This piston drives the jaws of a double-acting air gripper. Heights are from the rod's shoulder, on which it seats.

- Rod: M5 stud, 9.6 mm long, the first 1.6 mm relieved.
- Bore: 25.38 mm, hard anodised and polished. Seal: bought O-ring, 21 x 2.5 mm.
- Upper stop: the bore's flat floor, to be met at height 10.
- Lower stop: a 13 mm bushing nose, met at height 0.
- At the upper stop, a 1.1 mm air passage in the bore wall, centred at height 6.7, must stay open.
- Pressure: 7 bar on either face, up to 355 N.
- Side load: up to 340 N when one jaw is loaded alone.
- No leak along the thread. 800 a year.

Turned from 6061-T6, the piston stays light where it hits its stops. The body is 25.28 mm across, about 0.1 mm under the coated bore, so the lands on both sides of the seal can steady the rod under side load.

The body is 6.5 mm high. A 13 mm boss carries on to height 10 and meets the floor, leaving a 3.5 mm ring of space for air. The body's 0.5 mm rim chamfer starts at height 6.0, below the lower edge of the passage at 6.15, so the passage is never covered.

The groove is 21 mm across and 3.15 mm wide. That leaves 2.19 mm for a 2.5 mm cord, a squeeze of 12%: enough to seal, with little drag. The M5 thread runs right through and engages about 7.5 mm of full thread on the stud. The stud ends 0.4 mm below the boss, clear of the floor, and thread compound seals it.

The model, in build123d:

```python
"""Piston. Origin: the face that seats on the rod's shoulder."""

from build123d import *

ROD_THREAD = (5, 0.8, 4.2, 5.6)  # M5, 2.2 N m, sealed and locked with anaerobic compound
EDGE_BREAK, LEAD_IN = 0.3, 0.5
BORE_D = 25.4
PISTON_D, PISTON_H = BORE_D - 0.12, 6.5  # its lands steady the rod in the hard-coated bore when one jaw meets the work first
PISTON_GROOVE_D, PISTON_GROOVE_W = 21, 3.15  # squeezes its seal 12%
BOSS_D, BOSS_H = 13, 3.5  # stop bosses on piston and bushing keep the passages open

major, _, _, mouth = ROD_THREAD
r, top = PISTON_D / 2, PISTON_H + BOSS_H
with BuildPart() as piston:
    with BuildSketch(Plane.XZ) as section:
        Polygon((major / 2, 0), (r, 0), (r, PISTON_H), (BOSS_D / 2, PISTON_H), (BOSS_D / 2, top), (major / 2, top), align=None)
        chamfer(section.vertices().group_by(Axis.X)[-1], LEAD_IN)
        chamfer(section.vertices().group_by(Axis.Y)[-1].sort_by(Axis.X)[-1], EDGE_BREAK)
        chamfer(section.vertices().group_by(Axis.X)[0], (mouth - major) / 2)
        with Locations((r, PISTON_H / 2)):
            Rectangle(PISTON_D - PISTON_GROOVE_D, PISTON_GROOVE_W, mode=Mode.SUBTRACT)
    revolve(axis=Axis.Z)

result = piston.part
```
